Lower half of the hard core in a plush robot cat, indoors, 0–40 °C, 30,000 yearly. Datum, mm: table z=0, nod axis y=0, y rearward, x to the cat's left.

The neck's 14 mm journal runs along y at z=48, with caps at y=15 and 40.5 screwed at x=±11.5. A hand loads the front cap with 212 N upward, the rear saddle with 162 N downward, and twists the journal's lugs (y=23, reach 14, 4 thick) with 2 N m; stop them at ±29°.

Screw places: upper shell (±36,25,34), (±41,79,34), joint z=48; servo beam (±41,60,38); main board (±33,57,31), (±32,87,31); port board (−10.5,94.5,17), (−25.5,72.5,17); speaker cup (25.9,68.1,18), (0.1,93.9,18); cell door (±33.5,40.5), with leads tied above it at z=53.

Speaker Ø28 (13,81); key Ø6 (−15.5,79.5); USB-C mouth (−20,99.3,15.4), plug grip 12.35×6.5; lamp (−27,95.5,16) beside it; cell 52×34×10 (−3.5,44), loaded from below; neck sleeve tied round Ø65 on the journal's axis, y=13.

So many seats in one piece call for a moulding, in ABS with 1.3 mm walls. It parts at z = 48, the journal's middle, so both saddles, and all bosses but the door's, open upward and leave the core freely.

The saddles, bored 14.3 mm, stand in cross walls 1.5 mm thick at the top. The cap bosses rise 3 mm above the axis to locate the caps. Ribs run back from the rear saddle over the roof of the cell's bay and prop it. Between the cross walls, two 2 mm walls have tops sloped at 29°, so the lugs land face to face.

The bay opens downward, 60.6 x 36 mm, with its roof partly open for the lead. A niche 16.4 mm wide takes the plug's grip and shows the lamp; its two openings need a slide. A ring and 22 holes of 3 mm serve the speaker. The half collar ends in a 0.9 mm bead, behind which the sleeve is tied. Two thin masts above the door's bosses take cable ties.

The part in build123d (millimetres):

```python
"""Lower shell."""

from functools import cache
from math import copysign, cos, hypot, pi, radians, sin, tan
from build123d import *

FUR = 1.5  # backing and laid pile as one smooth layer
PORT_WINDOW_X = -21.5
AXIS_Z = 48  # the twist axis (along y) and the nod axis (along x) cross at y = 0
TWIST = 25
OVERRUN = 4
WALL = 1.3
RIB = 1.1
DRAFT = 0.6
SHELL_DRAFT = 1.5
LIP_H = 2
BOSS_D = 4.2
PILOT_D = 1.6
PILOT_DEPTH = 8
BODY_PLANE, BODY_RIM = Plane((0, 58, AXIS_Z)), (50, (45, 3.5), (53, 2.55))
LOWER = (46, 4.5, 41)
BELLY_Z = AXIS_Z - LOWER[2]
FLOOR_Z = BELLY_Z + WALL
BODY_SCREWS, BODY_WELL_Z = [(-36, 25), (36, 25), (-41, 79), (41, 79)], 34
COLLAR_R, COLLAR_Y, COLLAR_BEAD, COLLAR_BACK = 32.5, 9.5, 0.9, 33  # both body shells end in a beaded collar, on which the sleeve is tied
TIE_POST_D = 3
SERVO_EAR_T = 2.5
HUB_TOP = 20.8
HUB_GAP = 0.7
JOURNAL_D = 14
JOURNAL_PLAY = 0.3
END_PLAY = 0.3
CAP_Y = (15, 40.5)
CAP_X = 11.5
CAP_T = 4
CAP_END_D = 6.8
SPIGOT_H = 3
BULKHEAD_T, BULKHEAD_END_Z, BUTTRESS_TOP = 1.5, 26, [(62, 21), (44, 29.5), (42, 38)]
LUG_T = 4
STOP_T = 2
SHOULDER_T = 2.2
SHOULDER_Y = (CAP_Y[0] - CAP_T / 2 - END_PLAY, CAP_Y[1] + CAP_T / 2 + END_PLAY)
JOURNAL_END = SHOULDER_Y[1] + SHOULDER_T
EARS_Y = JOURNAL_END + HUB_GAP + HUB_TOP
CRADLE_Z = 38
CRADLE_W = 8
CRADLE_X = 41
CRADLE_Y = EARS_Y - SERVO_EAR_T - CRADLE_W / 2
DOOR_X = 33.5
DOOR_BOSS_Z = 16
MAST_TOP = 57
NECK = Pos(0, 0, AXIS_Z)
FOAM_SQUEEZED = 2.1
CELL_T = 10
CELL_Y = 44
BAY = (60.6, 36)
HATCH = (15, 42.5)
CELL_Z = FUR + WALL + FOAM_SQUEEZED
ROOF_Z = CELL_Z + CELL_T + FOAM_SQUEEZED
SPEAKER_AT = (13, 81)
GASKET_D = 30
GRILLE_D = 3
GRILLE_PITCH = 5.1
CHAMBER_Z = 18
CHAMBER_LUG = 18.2
CHAMBER_TURN = -45
MAIN_AT = (0, 69, 31)
MAIN_HOLES = [(-33, -12), (33, -12), (-32, 18), (32, 18)]
PORT_AT = (-18, 83.5)
PORT_SIZE = (22, 29)
PORT_Z = 17
PORT_HOLES = [(-7.5, 11), (7.5, -11)]
KEY_AT = (-2.5, -4)
PORT_WIRES = (8.3, -0.5)
USB_SIZE = (8.94, 3.26)
USB_NOSE = 1.3
USB_PLAY = 0.4
USB_AT, LAMP_AT, LAMP_WINDOW_D = (2, PORT_SIZE[1] / 2 + USB_NOSE), (9, 12), 2
USB_Y, USB_Z = PORT_AT[1] + USB_AT[1], PORT_Z - USB_SIZE[1] / 2
NICHE_W, NICHE_TOP, NICHE_WALL = 16.4, USB_Z + 4, 1.2  # room for a USB Type-C plug's grip of 12.35 x 6.5, and for the lamp beside it
KEY_D = 6


def turns(points):
    """Angles once round, starting at the front on the cat's right."""
    return [2 * pi * (j / points - 0.375) for j in range(points)]


def round_rim(rim, v):
    """The point at the angle v on a rim: half width, then (reach, fullness) to either side."""
    reach, n = rim[2] if sin(v) > 0 else rim[1]
    r = (abs(cos(v)) ** n + abs(sin(v)) ** n) ** (-1 / n)
    return Vector(rim[0] * r * cos(v), reach * r * sin(v))


def ring(spots):
    return Wire([Edge.make_spline(spots, periodic=True, parameters=list(range(len(spots) + 1)))])


def zone(x=(-200, 200), y=(-200, 200), z=(-200, 200)):
    """A block between these limits."""
    return Solid.make_box(x[1] - x[0], y[1] - y[0], z[1] - z[0], Plane((x[0], y[0], z[0])))


def oval(rim, inset=0.0, z=0.0, size=1.0, slope=0.0):
    """A rim's outline at height z, scaled by size, and inset by a wall that leans as size changes by slope a millimetre."""
    def drawn_in(e):
        return e * size - inset * hypot(1, e * slope)

    smaller = (drawn_in(rim[0]), *[(drawn_in(reach), n) for reach, n in rim[1:]])
    return ring([round_rim(smaller, v) + (0, 0, z) for v in turns(32)])


@cache
def tub(rim, profile, side, inset):
    """Half a core, from its rim on z = 0 to its flat floor. With an inset it is the room inside, which runs on past the rim."""
    depth, full, floor = profile

    def size(h):
        return (1 - (max(h, 0) / depth) ** full) ** (1 / full) - tan(radians(SHELL_DRAFT)) * h / rim[0]

    start = -LIP_H - 1 if inset else 0
    levels = [start + (floor - inset - start) * sin(k / 13 * 1.2) / sin(1.2) for k in range(14)]
    return Solid.make_loft([oval(rim, inset, side * h, size(h), (size(h + 0.01) - size(h)) / 0.01) for h in levels])


def lower_core(inset=0):
    return BODY_PLANE.location * tub(BODY_RIM, LOWER, -1, inset)


def peg(d, tip, root):
    """A round post along z with draft: d across at z = tip, wider toward z = root."""
    way = copysign(1, root - tip)
    return Solid.make_cone(d / 2, d / 2 + abs(root - tip) * tan(radians(DRAFT)), abs(root - tip), Plane((0, 0, tip), z_dir=(0, 0, way)))


def fin(length, width, tip, root, r=0.0, draft=DRAFT):
    """A rib or block along z with draft: length by width at z = tip, larger toward z = root."""
    grow, rims = abs(root - tip) * tan(radians(draft)), []
    for z, more in ((tip, 0), (root, grow)):
        rim = Wire.make_rect(length + 2 * more, width + 2 * more)
        rims.append(Pos(0, 0, z) * (rim.fillet_2d(r + more, rim.vertices()) if r else rim))
    return Solid.make_loft(rims, ruled=True)


CHAMBER_SCREWS = [(SPEAKER_AT[0] + s * CHAMBER_LUG * cos(radians(CHAMBER_TURN)), SPEAKER_AT[1] + s * CHAMBER_LUG * sin(radians(CHAMBER_TURN))) for s in (1, -1)]
CRADLE_SCREWS, DOOR_SCREWS = [(s * CRADLE_X, CRADLE_Y) for s in (1, -1)], [(s * DOOR_X, CAP_Y[1]) for s in (1, -1)]
MAIN_SCREWS = [(MAIN_AT[0] + x, MAIN_AT[1] + y) for x, y in MAIN_HOLES]
*PORT_SCREWS, USB_XY, KEY_XY, LAMP_XY, PORT_WIRES_XY = [(PORT_AT[0] - x, PORT_AT[1] + y) for x, y in (*PORT_HOLES, USB_AT, KEY_AT, LAMP_AT, PORT_WIRES)]
CAP_SCREWS = [(s * CAP_X, y) for y in CAP_Y for s in (1, -1)]
FLOOR_BOSSES = [(CAP_SCREWS, AXIS_Z + SPIGOT_H), (BODY_SCREWS, BODY_WELL_Z), (CRADLE_SCREWS, CRADLE_Z), (MAIN_SCREWS, MAIN_AT[2]), (CHAMBER_SCREWS, CHAMBER_Z), (PORT_SCREWS, PORT_Z)]


def pilot(depth=PILOT_DEPTH):
    """A drafted hole for a thread-forming screw, down from z = 0."""
    return peg(PILOT_D - 2 * depth * tan(radians(DRAFT)), -depth, 0)


def along_neck(d, start, end):
    return Solid.make_cylinder(d / 2, end - start, Plane((0, start, AXIS_Z), z_dir=(0, 1, 0)))


def collar(low, high):
    """The part between these heights of the beaded collar, as a full body."""
    with BuildPart() as whole:
        with BuildSketch(Plane.XY.offset(AXIS_Z)):
            bead = COLLAR_R + COLLAR_BEAD
            Polygon((0, COLLAR_Y), (COLLAR_R - WALL - 0.5, COLLAR_Y), (bead, COLLAR_Y + 0.15), (bead, COLLAR_Y + 0.7), (COLLAR_R, COLLAR_Y + 1.3), (COLLAR_R, COLLAR_BACK), (0, COLLAR_BACK), align=None)
        revolve(axis=Axis((0, 0, AXIS_Z), (0, 1, 0)))
        add(zone(z=(low, high)), mode=Mode.INTERSECT)
    return whole.part


def collar_bore(start=0, more=0):
    return along_neck(2 * (COLLAR_R - WALL + more), start, COLLAR_BACK + 1)


def journal_bore():
    return along_neck(JOURNAL_D + JOURNAL_PLAY, 0, JOURNAL_END)


def bulkhead(y, end_z):
    """A wall across the body with a saddle for the journal; its top falls to end_z at the sides."""
    with BuildPart() as wall:
        with BuildSketch(Plane.XZ.offset(-y)):
            half = [(DOOR_X, 0), (DOOR_X, end_z), (CAP_X + CAP_END_D / 2, AXIS_Z)]
            Polygon(*half, *[(-x, z) for x, z in half[::-1]], align=None)
        extrude(amount=2 * BULKHEAD_T, both=True)
        add(Pos(0, y) * fin(4 * DOOR_X, BULKHEAD_T, AXIS_Z, 0), mode=Mode.INTERSECT)
    return wall.part


def twist_stop(side):
    """A wall from one bulkhead to the other, whose top slopes as the lug's face does when it lands."""
    wall = Pos(side * CAP_X, sum(CAP_Y) / 2) * fin(STOP_T, CAP_Y[1] - CAP_Y[0], AXIS_Z, 0)
    return wall - NECK * Rot(0, side * (TWIST + OVERRUN), 0) * zone(z=(-LUG_T / 2, 200))


def buttress(side):
    """A rib from the rear saddle back over the roof of the cell's bay, which passes under the main board."""
    with BuildPart() as rib:
        with BuildSketch(Plane.YZ):
            Polygon((CAP_Y[1], ROOF_Z), (CELL_Y + BAY[1] / 2 + WALL / 2, ROOF_Z), *BUTTRESS_TOP, (CAP_Y[1], BUTTRESS_TOP[-1][1]), align=None)
        extrude(amount=2 * CAP_X, both=True)
        add(Pos(side * CAP_X, CELL_Y) * fin(RIB, 3 * BAY[1], BUTTRESS_TOP[-1][1], 0), mode=Mode.INTERSECT)
    return rib.part


def bay(more, tip, root=0):
    return Pos(0, CELL_Y) * fin(BAY[0] + 2 * more, BAY[1] + 2 * more, tip, root, 2 + more)


def niche(more=0):
    """A recess in the rump, open below, at whose back the socket's mouth lies flush."""
    depth, x = 30, PORT_WINDOW_X
    block = Pos(x, USB_Y + depth / 2) * fin(NICHE_W + 2 * more, depth + 2 * more, NICHE_TOP + more, 0, 1 + more)
    return Pos(0, (NICHE_TOP - USB_Z) * tan(radians(DRAFT)) * (1 if not more else 3)) * block


def port_openings(past=1):
    """Through the niche's back: for the socket's nose, and for the lamp."""
    with BuildPart() as openings:
        with BuildSketch(Plane.XZ.offset(NICHE_WALL + 0.1 - USB_Y)):
            with Locations((USB_XY[0], USB_Z)):
                SlotOverall(*[v + USB_PLAY for v in USB_SIZE])
            with Locations((LAMP_XY[0], PORT_Z - LAMP_WINDOW_D / 2)):
                Circle(LAMP_WINDOW_D / 2)
        extrude(amount=-NICHE_WALL - past)
    return openings.solids()


with BuildPart() as fittings:  # all that stands on the floor
    add([bay(WALL, ROOF_Z + WALL), niche(NICHE_WALL), bulkhead(CAP_Y[0], AXIS_Z - LIP_H), bulkhead(CAP_Y[1], BULKHEAD_END_Z), twist_stop(1), twist_stop(-1), buttress(1), buttress(-1)])
    with Locations(SPEAKER_AT):
        add(peg(GASKET_D + 2 * RIB, FLOOR_Z + 3.5, 0))
        add(peg(GASKET_D + 0.2, 0, AXIS_Z), mode=Mode.SUBTRACT)
    for spots, top in FLOOR_BOSSES:
        with Locations(*spots):
            add(peg(BOSS_D, top, 0))
    with Locations(*DOOR_SCREWS):
        add([peg(BOSS_D + 0.8, DOOR_BOSS_Z, 0), peg(TIE_POST_D, MAST_TOP, 0)])
with BuildPart() as shell:
    add(lower_core())
    add(collar(0, AXIS_Z))
    add(lower_core(WALL) + collar_bore() - fittings.part, mode=Mode.SUBTRACT)
    add(fittings.part & zone(y=(COLLAR_Y, 200), z=(AXIS_Z, 200)))
    add([journal_bore(), niche(), *port_openings()], mode=Mode.SUBTRACT)
    add(bay(0, ROOF_Z + 2 * WALL) & (zone(z=(0, ROOF_Z)) + zone((HATCH[0], 200), (HATCH[1], 200))), mode=Mode.SUBTRACT)
    for spots, top in FLOOR_BOSSES:
        with Locations(*[(x, y, top) for x, y in spots]):
            add(pilot(min(PILOT_DEPTH, top - FLOOR_Z - 0.2)), mode=Mode.SUBTRACT)
    with Locations(*[Pos(x, y, BELLY_Z) * Rot(180, 0, 0) for x, y in DOOR_SCREWS]):
        add(pilot(PILOT_DEPTH - 1), mode=Mode.SUBTRACT)
    with BuildSketch(Plane.XY.offset(BELLY_Z)):
        with Locations(SPEAKER_AT):
            for k in range(3):
                with PolarLocations(k * GRILLE_PITCH, 7 * k or 1):
                    Circle(GRILLE_D / 2)
        with Locations(KEY_XY):
            Circle(KEY_D / 2 + 0.2)
    extrude(amount=WALL, mode=Mode.SUBTRACT)

result = shell.part
```
